Ring piston for an air cylinder of 150 mm bore, 0.7 MPa, both directions. It drives a sleeve 4 mm forward and back, and with the springs it pushes 11.5 kN. Datum is the rear stop face; positions are with the piston fully forward.

- Front stop: a ledge at 15, from 140 to 150 mm diameter. The cylinder's floor is at 19.
- Rear plate: a 92 mm boss, 2 high, and two 8.2 mm sockets, 12 deep, on 124 mm at 45°, which must keep the piston from turning.
- Sleeve: M65 × 1.5 thread, ending at 18, with a 69.8 mm shoulder behind it at 8.5 and an O-ring in front of the shoulder. It is guided elsewhere and centres the piston.
- Twelve springs, 16 mm across and 28 long as fitted, on 114 mm from 0°, standing at −15.
- Bought parts that it carries: a 145 × 3 mm O-ring in the rim and two 8 × 20 mm dowel pins.

Air arrives near the sleeve. 400 a year.

The rim sets the stroke. It is 11 mm wide between stops 15 mm apart, which leaves 4. It is 149.7 mm across, because the sleeve does the guiding and only the O-ring should touch the bore.

Behind, the face is relieved 1 mm inside 136 mm, so air gets behind the piston even at the rear stop. A 94 mm recess clears the plate's boss. In front, a 138 mm step passes inside the ledge and stops 1 mm short of the floor.

The hub carries 6.5 mm of M65 thread. About 5.7 mm of it engages past the chamfers; at half that cylinder, 11.5 kN gives about 20 MPa. A plain 65.2 mm bore behind the thread covers the sleeve's O-ring.

Spring pockets are 16.5 mm wide and 8 deep over a 5 mm floor. Two reamed holes grip 8 mm pins for the sockets. It is 42CrMo4, turned from a slug in two chuckings and drilled. The spring pockets are milled to their flat floors: a 118° drill of that width has a point 4.96 mm long, which at full depth would all but pierce the 5 mm left.

CAD program (build123d, mm):

```python
"""Piston.

Z points forward from the piston's own rear face, which lies 4 mm in front of the brief's datum when the piston is fully
forward. Names that start with X_ are stations from a face 24 mm behind that datum.
"""

import math
from build123d import *

BREAK = 0.3  # small edges, and the mouths of tapped and reamed holes
EDGE = 0.5  # edges and lead-ins of fits
LEAD = 1.0  # lead-ins for O-rings
DRILL_POINT = 118
STROKE = 4
CYLINDER_D = 150
X_PLATE_FACE = 24  # rear stop
X_LEDGE = 39  # front stop
LEDGE_D = 140
X_FLOOR = 43
PLATE_BOSS_D = 92
REAM_STOCK, REAM_ROOM = 0.2, 1  # the drill is so much smaller, and goes so much deeper
PISTON_D = CYLINDER_D - 0.3  # the sleeve guides it: only its O-ring touches the cylinder
X_PISTON = X_PLATE_FACE + STROKE
PISTON_LAND_D = 136  # the rear face is relieved inside this, so that air gets behind it
PISTON_STEP_D, PISTON_RECESS_D = LEDGE_D - 2, PLATE_BOSS_D + 2
X_PISTON_FIELD = X_PISTON + 1
X_PISTON_HUB = 32.5
X_PISTON_FRONT = X_FLOOR - 1
HUB_THREAD_D = 65
HUB_BORE_D = HUB_THREAD_D + 0.2
PINS, PIN_CIRCLE, PIN_ANGLE = 2, 124, 45  # keep the piston from turning
PIN_D = 8
PIN_SEAT = 8
PIN_PRESS = 0.03
SPRINGS, SPRING_CIRCLE = 12, 114
POCKET_D = 16.5
X_SPRING_END = 37
RIM_GROOVE_W = 4
RIM_GROOVE = (CYLINDER_D - 5, 31.5, RIM_GROOVE_W)
X_HUB_THREAD = X_PISTON_HUB + 3


def point_length(d):
    """Length of a twist drill's point."""
    return d / 2 / math.tan(math.radians(DRILL_POINT / 2))


def half_section(origin, *corners):
    """Points (radius, z) from corners (diameter, station, chamfer), which run forward along the outside and back through the bore."""
    places = [Vector(corner[0] / 2, corner[1] - origin) for corner in corners]
    points = []
    for before, here, after, corner in zip(places[-1:] + places, places, places[1:] + places[:1], corners):
        cut = [here + (other - here).normalized() * corner[2] for other in (before, after)] if len(corner) > 2 else [here]
        points += [(point.X, point.Y) for point in cut]
    return points


PISTON_SECTION = half_section(
    X_PISTON,
    (PISTON_D, X_PISTON, EDGE), (PISTON_D, X_LEDGE, LEAD), (PISTON_STEP_D, X_LEDGE), (PISTON_STEP_D, X_PISTON_FRONT, EDGE),
    (HUB_THREAD_D, X_PISTON_FRONT, BREAK), (HUB_THREAD_D, X_HUB_THREAD), (HUB_BORE_D, X_HUB_THREAD),
    (HUB_BORE_D, X_PISTON_HUB, EDGE), (PISTON_RECESS_D, X_PISTON_HUB), (PISTON_RECESS_D, X_PISTON_FIELD, EDGE),
    (PISTON_LAND_D, X_PISTON_FIELD), (PISTON_LAND_D, X_PISTON))
HANGING = (Align.CENTER, Align.CENTER, Align.MAX)


def outline(points):
    """A half section, to be revolved about Z."""
    with BuildSketch(Plane.XZ) as sketch:
        Polygon(*points, align=None)
    return sketch.sketch


def groove(origin, floor_d, station, width, surface_d):
    """The section of a ring groove, from its floor out through the surface that it is cut in."""
    mouth_d = surface_d + math.copysign(2, surface_d - floor_d)
    inner, outer = sorted((floor_d, mouth_d))
    return outline(half_section(origin, (outer, station), (outer, station + width), (inner, station + width), (inner, station)))


def bore_tool(*steps, edge=0.0, flat=False):
    """The room of a stepped hole that goes down from z = 0. Steps are (diameter, depth); each ends in a drill's point unless flat."""
    with BuildPart() as hole:
        for d, depth in steps:
            Cylinder(d / 2, depth, align=HANGING)
            if not flat:
                with Locations((0, 0, -depth)):
                    Cone(0, d / 2, point_length(d), align=HANGING)
        if edge:
            Cone(steps[0][0] / 2, steps[0][0] / 2 + edge, edge, align=HANGING)
    return hole.part


def reamed_hole(d, press, depth):
    """A blind hole that grips a dowel of diameter d."""
    return bore_tool((d - press, depth), edge=BREAK, flat=True) + bore_tool((d - REAM_STOCK, depth + REAM_ROOM))


def on_circle(circle_d, count, angle, z, rear=False):
    """Places on a pitch circle in a face at z, with their Z out of that face."""
    return [Rot(0, 0, angle + 360 * k / count) * Pos(circle_d / 2, 0, z) * Rot(180 * rear, 0, 0) for k in range(count)]


z_field = X_PISTON_FIELD - X_PISTON
with BuildPart() as piston:
    revolve(outline(PISTON_SECTION), Axis.Z)
    revolve(groove(X_PISTON, *RIM_GROOVE, PISTON_D), Axis.Z, mode=Mode.SUBTRACT)
    with Locations(on_circle(SPRING_CIRCLE, SPRINGS, 0, z_field, rear=True)):
        add(bore_tool((POCKET_D, X_SPRING_END - X_PISTON_FIELD), edge=EDGE, flat=True), mode=Mode.SUBTRACT)
    with Locations(on_circle(PIN_CIRCLE, PINS, PIN_ANGLE, z_field, rear=True)):
        add(reamed_hole(PIN_D, PIN_PRESS, PIN_SEAT), mode=Mode.SUBTRACT)

result = piston.part
```
